We need the foremost bulkhead of an unmanned aircraft's pod, 50 a year. It stands where the nose tapers, holds the front of the steering tray and supports the sill under the nose hatch.

With y from the centre plane and z from the ground:

- At the bulkhead's front face the space inside the skin is about 112 mm wide and its belly lies near z 251. It widens towards the rear.
- A 20 mm glass tape runs along the belly seam.
- The steering tray is 4 mm thick with its top at z 304, and ends in a tab 70 mm wide in the middle.
- The sill, a flat plate, lies on top with its underside at z 356.

The tray carries a servo and up to 1.3 kg of trim weights. At 3.8 g this bulkhead takes about 23 N of that. Weight this far forward does no harm to the balance.

A load of 23 N is small, so the frame is sized for its glue joints. I use 6 mm plywood, laser-cut and varnished. That gives the skin and the sill a 6 mm edge to bond to.

The outline follows the smaller of the sections at its two faces, so the tapering skin closes over it without force. The edge is cut square, so only its front corner touches the skin, and the gap grows to about 1.4 to 2.5 mm at the rear face. Fill this wedge with thickened epoxy all round, or the skin is not bonded over the full 6 mm. The top is cut straight at z 356 for the sill. A slot 70.2 mm wide and 4.3 mm high takes the tray's tab and sets the tray's height while the glue cures.

Two 50 x 24 mm openings take out wood above and below the tray. They leave webs of about 13 and 9 mm beside the slot, so the tab is held along its whole width. The notch at the belly, 22 mm wide and 1.8 mm deep, clears the tape.

The part in build123d (millimetres):

```python
"""Nose frame."""

import math
from bisect import bisect
from functools import cache
from itertools import accumulate
from build123d import *

GLUE = 0.1  # bond line between a skin and what it lies on
POD_SKIN = 1.7
FRAME_PLY = 6
FLOOR_PLY = 4
POD_ROWS = [
    (-30, 75, 258, 420, 337, 3.4), (0, 78, 256, 428, 337, 3.4), (70, 85, 252, 446, 337, 3.2),
    (160, 94, 248, 463, 337, 3.1), (260, 99, 244, 473, 337, 3.0), (400, 100, 240, 477, 337, 2.9),
    (640, 100, 237, 477, 336, 2.8), (740, 98, 236, 474, 334, 2.7), (826, 95, 236, 466, 330, 2.6),
    (912, 89, 236, 450, 324, 2.5), (997, 78, 238, 426, 316, 2.3), (1061, 66, 243, 401, 310, 2.2),
    (1104, 54, 252, 378, 306, 2.1), (1143, 39, 266, 349, 303, 2), (1168, 24, 280, 327, 302, 2),
    (1178, 12, 291, 314, 302, 2), (1181, 4, 298, 306, 302, 2),
]
POD_DRAFT = 1.5
FRAME_X = {"firewall": 0, "rear gear": 156, "front gear": 250, "tank": 438, "mast": 640, "steering": 954, "nose": 1085}  # rear faces
TAB_W = 70
SILL_Z = 360  # lower edge of the nose hatch
TAPE_W = 20
TAPE_NOTCH = 1.8
STEER_SERVO = (1060, 0, 304)
LOW = (Align.CENTER, Align.CENTER, Align.MIN)


def sin(degrees):
    return math.sin(math.radians(degrees))


def cos(degrees):
    return math.cos(math.radians(degrees))


def tan(degrees):
    return math.tan(math.radians(degrees))


def evened(rows, count, weights):
    """Rows at even steps, on curves that pass through the given ones and never overshoot them."""
    steps = [math.hypot(*((v - u) * w for u, v, w in zip(a, b, weights))) for a, b in zip(rows, rows[1:])]
    rates = [[(v - u) / h for u, v in zip(a, b)] for a, b, h in zip(rows, rows[1:], steps)]
    slopes = [rates[0], *([2 * p * q / (p + q) if p * q > 0 else 0 for p, q in zip(a, b)] for a, b in zip(rates, rates[1:])), rates[-1]]
    out = []
    for i in range(count):
        s, k = i * sum(steps) / (count - 1), 0
        while k < len(steps) - 1 and s > steps[k]:
            s, k = s - steps[k], k + 1
        t, h = s / steps[k], steps[k]
        out.append(tuple((1 + 2 * t) * (1 - t) ** 2 * a + t * (1 - t) ** 2 * h * p + t * t * (3 - 2 * t) * b + t * t * (t - 1) * h * q
                         for a, b, p, q in zip(rows[k], rows[k + 1], slopes[k], slopes[k + 1])))
    return out


def between(rows, value, column=0):
    """The row at which a rising column has this value."""
    k = min(max(bisect([r[column] for r in rows], value), 1), len(rows) - 1)
    t = (value - rows[k - 1][column]) / (rows[k][column] - rows[k - 1][column])
    return tuple(a + (b - a) * t for a, b in zip(rows[k - 1], rows[k]))


def inset_rows(rows, inset):
    """Pod rows moved inward by inset, each with the draft that it needs at the centre seam."""
    out = []
    for k, (x, half, low, high, mid, full) in enumerate(rows):
        a, b = rows[max(k - 1, 0)], rows[min(k + 1, len(rows) - 1)]
        slopes = [way * (b[i] - a[i]) / (b[0] - a[0]) for i, way in ((1, 1), (2, -1), (3, 1))]
        mean = sum(slopes) / 3
        shift = inset * mean / math.hypot(1, mean)
        less = [inset * math.hypot(1, s) - s * shift for s in slopes]
        out.append((x + shift, half - less[0], low + less[1], high - less[2], mid, full, tan(POD_DRAFT) * min(math.hypot(1, mean), 3)))
    return out


@cache
def pod_rows(inset, count=56):
    return inset_rows(evened(POD_ROWS, count, (1, 2.5, 1.5, 1.5)), inset)


def pod_row(x, inset):
    return between(pod_rows(inset, 400), x)


def pod_line(row):
    """The left half of a section as (y, z), from the belly to the top."""
    _, half, low, high, mid, full, draft = row
    points = []
    for k in range(241):
        out = abs(sin(k * 0.75)) ** (2 / full) if 0 < k < 240 else 0
        rise = abs(cos(k * 0.75)) ** (2 / full)
        depth = (mid - low if k < 120 else high - mid) - draft * half * out
        points.append((half * out, mid + depth * rise * (-1 if k < 120 else 1)))
    return points


def pod_section(row, side, skirt=0.0):
    """A section across x: its left (1) or right (-1) half, carried on past the seam by skirt, or all of it (0)."""
    x, draft, line = row[0], row[6], pod_line(row)
    run = [(s, *p) for s, p in zip([0, *accumulate(math.dist(a, b) for a, b in zip(line, line[1:]))], line)]
    spots, step = [between(run, run[-1][0] * k / 20)[1:] for k in range(21)], run[-1][0] / 20

    def flank(s):
        ways = [Vector(0, s * way, draft).normalized() * step for way in (1, -1)]
        return Edge.make_spline([Vector(x, s * y, z) for y, z in spots], ways, parameters=list(range(21)), scale=False)

    if not side:
        return Wire([flank(1), flank(-1)])
    feet = [(x, -side * skirt, row[3] + 0.06 * skirt), (x, -side * skirt, row[2] - 0.06 * skirt)] if skirt else []
    return Wire([flank(side), *Wire.make_polygon([(x, 0, row[3]), *feet, (x, 0, row[2])], close=False).edges()])


LINING = POD_SKIN + GLUE
FIT = 0.2  # play of a tab in its slot
STEER_Z = STEER_SERVO[2]


def pod_outline(x, thickness, inset=LINING):
    """The outline of a frame, as (y, z)."""
    a, b = pod_row(x, inset), pod_row(x + thickness, inset)
    row = (0, min(a[1], b[1]), max(a[2], b[2]), min(a[3], b[3]), (a[4] + b[4]) / 2, min(a[5], b[5]), a[6])
    return Face(Plane.YZ.to_local_coords(pod_section(row, 0)))


def frame_outline(name):
    """Notched for the seam tape."""
    outline = pod_outline(FRAME_X[name], FRAME_PLY)
    with BuildSketch() as frame:
        add(outline)
        with Locations((0, outline.bounding_box().min.Y)):
            Rectangle(TAPE_W + 2, 2 * TAPE_NOTCH, mode=Mode.SUBTRACT)
    return frame.sketch


def slots(spans, top, thickness):
    """Slots for tabs that run from y0 to y1."""
    with BuildSketch() as cut:
        for y0, y1 in spans:
            with Locations(((y0 + y1) / 2, top - thickness / 2)):
                Rectangle(abs(y1 - y0) + FIT, thickness + 0.3)
    return cut.sketch


MIDDLE_TAB = [(-TAB_W / 2, TAB_W / 2)]


def nose_frame(name):
    """A bulkhead under the sill."""
    with BuildSketch() as frame:
        add(frame_outline(name))
        with Locations((0, SILL_Z - FLOOR_PLY)):
            Rectangle(300, 200, align=LOW[1:], mode=Mode.SUBTRACT)
    return frame.sketch


with BuildPart() as frame:
    with BuildSketch(Plane.YZ):
        add(nose_frame("nose"))
        add(slots(MIDDLE_TAB, STEER_Z, FLOOR_PLY), mode=Mode.SUBTRACT)
        with Locations((0, 329), (0, 279)):
            SlotOverall(50, 24, mode=Mode.SUBTRACT)
    extrude(amount=FRAME_PLY)

result = frame.part
```
